- Purpose: the flat top of a steel pedestal, onto which a robot arm is screwed.
- Below: a square steel tube, 100 mm outside, centred.
- Above: the arm's round foot, 190 mm across. Measured from the centre, four M8 screws stand on a 170 mm circle at 45°, 135°, 225° and 315° and reach 11 mm below the foot. Two 8 mm dowels stand on the same circle at 0° and 180°, reach 12 mm down and stay in this part when the arm is lifted off. The arm's cable socket points to 90°.
- Load: 39 kg of arm and payload, and up to 400 N m in any direction when a brake catches.
- The arm is taken off and put back, and must return to the same place.
- Indoors, with splashes. 3,000 a year.

A plain plate does this job, so I cut it by laser from 15 mm S235, which welds to the tube. The thickness comes from what goes into it: the screws use 11 mm of thread and the dowels 12 mm of hole, and both holes can run right through.

At 200 mm square with 10 mm corner radii, it shows a 5 mm margin round the foot. The screws lie 60 mm from the centre in each direction, outside the 100 mm tube, so a tap has free run-out below.

Welding pulls a plate out of shape. The threads are therefore tapped and the dowel holes reamed only afterwards. In the same set-up the top is milled flat, or the foot could rock on it and settle at another tilt each time. A skim of up to 0.5 mm leaves 14.5 mm, still more than the dowels' 12 mm. The dowel holes are 7.98 mm, so that the pins stay pressed in this plate and the arm lifts off them.

Splashes rust bare S235, so the pedestal is painted last, with the holes and the face under the foot masked. That face gets a film of grease.

The holes also take the arm turned by 180°, and it would then move to the wrong side. A notch in the plate's edge at 90°, 4 mm wide and 3 mm deep, therefore shows where the arm's cable socket belongs. The laser cuts it with the outline, and it stays in sight beside the foot.

The model, in CadQuery:

```python
"""Arm seat."""

from math import cos, radians, sin
import cadquery as cq

PIN_PRESS = 0.02
BASE_PCD = 170
BASE_BOLT = 8
BASE_DOWEL = 8


def polar(r, angle):
    return (r * cos(radians(angle)), r * sin(radians(angle)))


def circle_of(r, count, first=0):
    return [polar(r, first + 360 * k / count) for k in range(count)]


BASE_BOLTS = circle_of(BASE_PCD / 2, 4, 45)
BASE_DOWELS = circle_of(BASE_PCD / 2, 2)
SEAT = 200
SEAT_T = 15
NOTCH_W = 4  # in the edge, on the side of the arm's cable socket
NOTCH_DEPTH = 3

seat = (
    cq.Workplane("XY")
    .rect(SEAT, SEAT)
    .extrude(SEAT_T)
    .edges("|Z")
    .fillet(10)
)
notch = (
    cq.Workplane("XY")
    .center(0, SEAT / 2)
    .rect(NOTCH_W, 2 * NOTCH_DEPTH)
    .extrude(SEAT_T)
)
bolts = cq.Workplane("XY").pushPoints(BASE_BOLTS).circle(BASE_BOLT / 2).extrude(SEAT_T)
dowels = (
    cq.Workplane("XY")
    .pushPoints(BASE_DOWELS)
    .circle((BASE_DOWEL - PIN_PRESS) / 2)
    .extrude(SEAT_T)
)

result = seat.cut(notch).cut(bolts).cut(dowels)
```
